A small steel worm swings a robot thumb. Its motor end has its own bearings; please design the bearing for its far end.

The worm's tip is 2.97 mm in diameter with a 0.5 mm chamfer, and turns at up to 410 rpm in grease. It points into an aluminium rail 3.7 mm thick with a 5 mm through hole. Measured from the rail's inner face, the tip ends 2.5 mm deep, and the worm's thread, 9.4 mm across, begins 0.7 mm in front. Nothing may stand out of the rail's outer face. The part goes in from the inner side, through a 10 mm bore.

Side load is about 100 N. When the thumb is pushed in toward the palm from outside, the tip also presses endwise with up to 200 N, briefly. 200 a year.

Side load and end load meet at one small tip, so a closed cup serves better than an open bush. It is turned from phosphor bronze, which runs well on greased steel.

The bore is 3 mm wide and 3 mm deep. Less the chamfers, 2.2 mm of it bears, so the side pressure is 100/(3 x 2.2) = 15 MPa. The floor, 1.2 mm thick, stops the tip. End load on the tip's flat, about 2 mm across, reaches 200/3.05 = 66 MPa, which is tolerable only because it is brief.

Outside, the cup is 4.97 mm, to be bonded in the 5 mm hole, and its closed end finishes flush with the rail. A flange, 6.5 mm across and 0.5 mm thick, rests on the inner face. It passes the end load to the rail without relying on the adhesive, and stays 0.2 mm clear of the worm's thread.

CAD program (build123d, mm):

```python
"""Worm cup."""

import math
from build123d import *

SWING_AXIS = (-22, -7)  # y, z
WORM_TIP_D, CUP_D, CUP_FLANGE, CUP_DEPTH = 3, 5, (6.5, 0.5), 3
WORM_ROOM = (-5.3, 9.4)
GLUE_GAP = 0.03
BULKHEAD_HALF = 31


def drill(at, way, d, depth, point=0):
    """A hole whose full diameter is depth deep; point is the angle of the drill's tip in a blind one."""
    with Locations(Plane(origin=at, z_dir=way)):
        Cylinder(d / 2, depth, align=(Align.CENTER, Align.CENTER, Align.MIN), mode=Mode.SUBTRACT)
        if point:
            with Locations((0, 0, depth)):
                Cone(d / 2, 0, d / 2 / math.tan(math.radians(point / 2)), align=(Align.CENTER, Align.CENTER, Align.MIN), mode=Mode.SUBTRACT)


def lead_in(at, way, d, size=0.3):
    with Locations(Plane(origin=at, z_dir=way)):
        Cone(d / 2 + size, d / 2 - 0.1, size + 0.1, align=(Align.CENTER, Align.CENTER, Align.MIN), mode=Mode.SUBTRACT)


def turn(*profile):
    """Revolves (x, radius) about the x axis."""
    return revolve(Face(Wire.make_polygon(profile)), Axis.X)


WORM_Y = [SWING_AXIS[0] + along for along in WORM_ROOM]


def cup_profile():
    """(x, radius) from the closed end; x = 0 is the face of the frame's rail."""
    end, r = -BULKHEAD_HALF - WORM_Y[0], (CUP_D - GLUE_GAP) / 2
    return [(end, r - 0.3), (end + 0.3, r), (0, r), (0, CUP_FLANGE[0] / 2), (CUP_FLANGE[1], CUP_FLANGE[0] / 2)]


outside = cup_profile()
with BuildPart() as p:
    turn((outside[0][0], 0), *outside, (CUP_FLANGE[1], 0))
    drill((CUP_FLANGE[1], 0, 0), (-1, 0, 0), WORM_TIP_D, CUP_DEPTH)
    lead_in((CUP_FLANGE[1], 0, 0), (-1, 0, 0), WORM_TIP_D)

result = p.part
```
